Where a machine's deck ends, a handrail must lead people round a corner and on to the stair. Take the deck's corner post at rail height, 946 mm above the deck, as datum, with x away from the deck and y across it. The rail starts on a plate face at y = −31, turns at y = −1,873, passes stanchions at x = 100 and 590, and at x = 1,330 drops to a steel roof plate 1,060 mm below. A knee bar meets the drop 510 mm below the datum. A hand must close round the rail, and a person may lean on it with 500 N. It stands outdoors; six are needed a year.

One bent tube does the whole run, so there is no joint for a hand to catch on. I take 38 mm tube, which a hand closes round, with a 3 mm wall in S235. The longest straight is 1,842 mm, from the plate to the corner. With 500 N at its middle and both ends held, the moment is 230 N m, and the tube's 2,680 mm³ gives 86 MPa. Both corners turn through 90° on the same 80 mm radius, so the bender keeps one former: the first bend lies flat, the second points down. The ends are cut square to meet the plate and the roof, where they are welded, and the rail is painted after that.

The model, in build123d:

```python
"""Rear walk rail."""

import math
from build123d import *

DECK_Y = 490
STRINGER = (50, 100, 2.5)
STRINGER_PITCH = 580
DECK_WIDTH = 6 * STRINGER_PITCH + STRINGER[0]
SOCKET = (60, 60, 4)
POST, RAIL, RAIL_BEND = (50, 50, 2.5), (38, 2), 80
RAIL_Z = 3500
POST_Y = (DECK_WIDTH + SOCKET[1]) / 2
RAIL_TIE = (50, 570, 6)
END_TOP = 2440
WALK_Y = 412
REAR_WALK = [(0, -POST[1] / 2 - RAIL_TIE[2]), (0, WALK_Y - POST_Y - DECK_Y), (1330, WALK_Y - POST_Y - DECK_Y)]
WALK_RAIL = (RAIL[0], 3)


def round_section(d, wall=None):
    with BuildSketch() as s:
        Circle(d / 2)
        if wall:
            Circle(d / 2 - wall, mode=Mode.SUBTRACT)
    return s.sketch


def rounded_path(points, radii, closed=False):
    """Straights through the points, with an arc of the given radius at each corner."""
    points, corners = [Vector(p) for p in points], []
    for k, (p, r) in enumerate(zip(points, radii)):
        if not r or not closed and k in (0, len(points) - 1):
            corners.append([p])
            continue
        a, b = (points[k - 1] - p).normalized(), (points[(k + 1) % len(points)] - p).normalized()
        half = math.acos(a.dot(b)) / 2
        corners.append([p + a * (r / math.tan(half)), p + (a + b).normalized() * (r / math.sin(half) - r), p + b * (r / math.tan(half))])
    edges = []
    for k, corner in enumerate(corners):
        if len(corner) == 3:
            edges.append(Edge.make_three_point_arc(*corner))
        if closed or k + 1 < len(corners):
            edges.append(Edge.make_line(corner[-1], corners[(k + 1) % len(corners)][0]))
    return Wire(edges)


def sweep_tube(section, points, radius):
    path = rounded_path(points, [radius] * len(points))
    sweep(Plane(points[0], z_dir=Vector(points[1]) - Vector(points[0])) * round_section(*section), path)


def walk_rail_path(plan):
    return [(*p, 0) for p in plan] + [(*plan[-1], END_TOP - RAIL_Z)]


with BuildPart() as p:
    sweep_tube(WALK_RAIL, walk_rail_path(REAR_WALK), RAIL_BEND)

result = p.part
```
